Inside a biosafety cabinet, a 1,219 x 457 x 78 mm supply filter of 7 kg needs a seat that seals round its 20 mm wide frame and lets 0.22 m³/s pass down through it. Measured forward from the cabinet's rear face and up from its base, the seat lies at 850 between stainless walls 1,232 mm apart, with the filter centred at 285 and slid in from the front; a 5 mm foam gasket is clamped to 3.1 by an estimated 1.9 kN, still to be tested, and upright sheets meet the seat from below at 75 and 496. The front plane, 592 forward at this height, leans back 10 degrees and must offer a face for a gasketed cover's lower edge, from 839 mm up the slope, and for a sash wiper at 815 to 833; used air rises behind the filter, and 2,000 are needed a year. Three retainers that keep the filter from sliding forward are screwed to the seat with M5 at 531.5 forward, on the centreline and 450 to each side. The cover's lower edge takes ten M5 screws at 849 up the slope, the outermost 576 from the centreline; unscrewed, the cover stands on two M4 studs at 837, 384 to each side.

The filter's gasket needs a flat, continuous rim. I cut a 417 x 1,179 mm opening, which leaves 20 mm under the filter's frame on every side. The two upright sheets meet the long rims directly under the gasket, so the clamping force meets only short overhangs of 1.5 mm sheet. The material is 304 stainless like the liner it is welded into, laser-cut and bent.

At the rear the sheet turns up 12 mm. This stop stands 1.5 mm behind the filter, so a filter pushed in from the front ends up over its opening. It also leaves 52 mm free to the back wall for the rising air.

At the front the sheet turns down along the 10 degree slope as a 57 mm apron. It reaches down to 806 mm up the slope, so one plain face takes both the cover's gasket and the wiper. Nuts for the cover's screws sit in it at 128 mm pitch.

The model, in build123d:

```python
"""Filter shelf."""

from math import cos, radians, tan
from build123d import *

RIGHT, LEFT = SIDES = 1, -1
T = 1.5
SKIN = 1.2
PLATE = 3
INNER, SIDE = 616, 686.5  # half widths: work area, side panels
WALL = INNER + T
LEAN, TOE = 10, -742  # the liner's front plane, and where it meets the floor
PANEL_SCREW_N = -17
PANEL_SCREW_S = (165, 1331)
BAFFLE_X = -75
DIFFUSER_FORE = (-568, 760)
SHELF_Z = 850
BEAM_Z = 799
APRON_S = 806
SUPPLY, SUPPLY_X, RETAINER_REACH = (457, 1219, 78), -285, 18
FRAME_W = 20
TOWER_Y = (-130, 490)
BLOWER_AT = (-150, -350, 1225)
SCROLL_W = 160
THROAT = (-190, -20)
MOUNT_PCD = 270
SCROLL_LOW = -200
BLOWER_BEAM_Y = -480
COVER_S = (839, 1473)
COVER_N = 2
COVER_REST_U = 384
COVER_SCREW_U, COVER_SCREW_S, COVER_ROW, STOP_U = 628, range(910, 1411, 125), range(-576, 577, 128), 64
UP, DOWN, FORE, AFT = (0, 0, 1), (0, 0, -1), (-1, 0, 0), (1, 0, 0)
FRONT = Plane((TOE, 0, 0), x_dir=(0, -1, 0), z_dir=(-1, 0, tan(radians(LEAN))))
ACROSS = Plane.XZ.offset(-INNER)
BLOWER = Plane(BLOWER_AT, x_dir=(0, -1, 0), z_dir=FORE).location


def xz(s, n=0):
    point = FRONT.from_local_coords((0, s, n))
    return point.X, point.Z


def at_height(z, n=0):
    return TOE + z * tan(radians(LEAN)) - n / cos(radians(LEAN)), z


def seat(point, way=UP):
    return Plane(point, z_dir=way).location


def on_front(u, s, n=0):
    return FRONT.location * Pos(u, s, n)


def on_side(side, x, z, u=WALL):
    """A place on a side wall, its z pointing out of the cabinet."""
    return Plane((x, -side * u, z), x_dir=AFT, z_dir=(0, -side, 0)).location


MOUNT_HOLES = list(PolarLocations(MOUNT_PCD / 2, 4, 45))
SCROLL_SCREW_X = [BLOWER_AT[0] - SCROLL_W / 2 + k * (SCROLL_W / 2 + 16) for k in SIDES]
LOCK_M5 = 0.6
M5_SEATS = {
    "right panel": (SKIN + LOCK_M5, [on_side(RIGHT, *xz(PANEL_SCREW_S[0], PANEL_SCREW_N), SIDE - SKIN)]),
    "left panel": (SKIN + LOCK_M5, [on_side(LEFT, *xz(s, PANEL_SCREW_N), SIDE - SKIN) for s in PANEL_SCREW_S]),
    "cover right": (COVER_N + T, [on_front(COVER_SCREW_U, s) for s in COVER_SCREW_S]),
    "cover left": (COVER_N + T, [on_front(-COVER_SCREW_U, s) for s in COVER_SCREW_S]),
    "cover foot": (COVER_N + T, [on_front(u, COVER_S[0] + 10) for u in COVER_ROW]),
    "cover head": (COVER_N + T, [on_front(u, COVER_S[1] - 10) for u in COVER_ROW if abs(u) != STOP_U]),
    "retainer": (T, [seat((SUPPLY_X - SUPPLY[0] / 2 - RETAINER_REACH, y, SHELF_Z)) for y in (-450, 0, 450)]),
    "diffuser front": (SKIN, [seat((DIFFUSER_FORE[0] - 14, k * 400, BEAM_Z), DOWN) for k in SIDES]),
    "diffuser rear": (SKIN, [seat((BAFFLE_X, k * 400, 686), FORE) for k in SIDES]),
    "scroll": (T + LOCK_M5, [seat((x, TOWER_Y[0], BLOWER_AT[2] + z), (0, -1, 0)) for x in SCROLL_SCREW_X for z in (THROAT[0] + 20, THROAT[1] - 20)]),
    "scroll foot": (T + LOCK_M5, [seat((x, BLOWER_BEAM_Y + k * 15, BLOWER_AT[2] + SCROLL_LOW)) for x in SCROLL_SCREW_X for k in SIDES]),
    "mount": (PLATE + LOCK_M5, [BLOWER * Pos(0, 0, SCROLL_W + T) * p for p in MOUNT_HOLES]),
    "stop": (COVER_N + T + PLATE, [on_front(k * STOP_U, COVER_S[1] - 10) for k in SIDES]),
}
REST_STUDS = [on_front(k * COVER_REST_U, COVER_S[0] - 2, -T) for k in SIDES]  # the unscrewed plenum cover stands on them
CLINCH_M5 = 6.4


def m5(*keys):
    return [place for key in keys for place in M5_SEATS[key][1]]


def bent(plane, length, t, *points):
    """Bent sheet that lies to the left of the points. A third number is a bend's inside radius, if that isn't t."""
    near = [Vector(p[0], p[1]) for p in points]
    lefts = [Vector(a.Y - b.Y, b.X - a.X).normalized() for a, b in zip(near, near[1:])]
    far = [p + (a + b) * t / (1 + a.dot(b)) for p, a, b in zip(near, lefts[:1] + lefts, lefts + lefts[-1:])]
    bends = [((*p, t)[2], a.cross(b).Z > 0) for p, a, b in zip(points[1:], lefts, lefts[1:])]
    with BuildSketch(plane) as section:
        with BuildLine():
            FilletPolyline(near, radius=[r + t if outside else r for r, outside in bends])
            FilletPolyline(far, radius=[r if outside else r + t for r, outside in bends])
            Line(near[0], far[0])
            Line(near[-1], far[-1])
        make_face()
    extrude(section.sketch, length, dir=plane.z_dir)


def holes(d, places, reach=6):
    with Locations(*places):
        Cylinder(d / 2, 2 * reach, mode=Mode.SUBTRACT)


stop = SUPPLY_X + SUPPLY[0] / 2 + T
with BuildPart() as shelf:
    bent(ACROSS, 2 * INNER, T, (stop, SHELF_Z + 12), (stop, SHELF_Z), at_height(SHELF_Z), xz(APRON_S))
    with Locations((SUPPLY_X, 0, SHELF_Z)):
        Box(SUPPLY[0] - 2 * FRAME_W, SUPPLY[1] - 2 * FRAME_W, 4 * T, mode=Mode.SUBTRACT)
    holes(CLINCH_M5, m5("cover foot", "retainer"))
    holes(4, REST_STUDS)

result = shelf.part
```
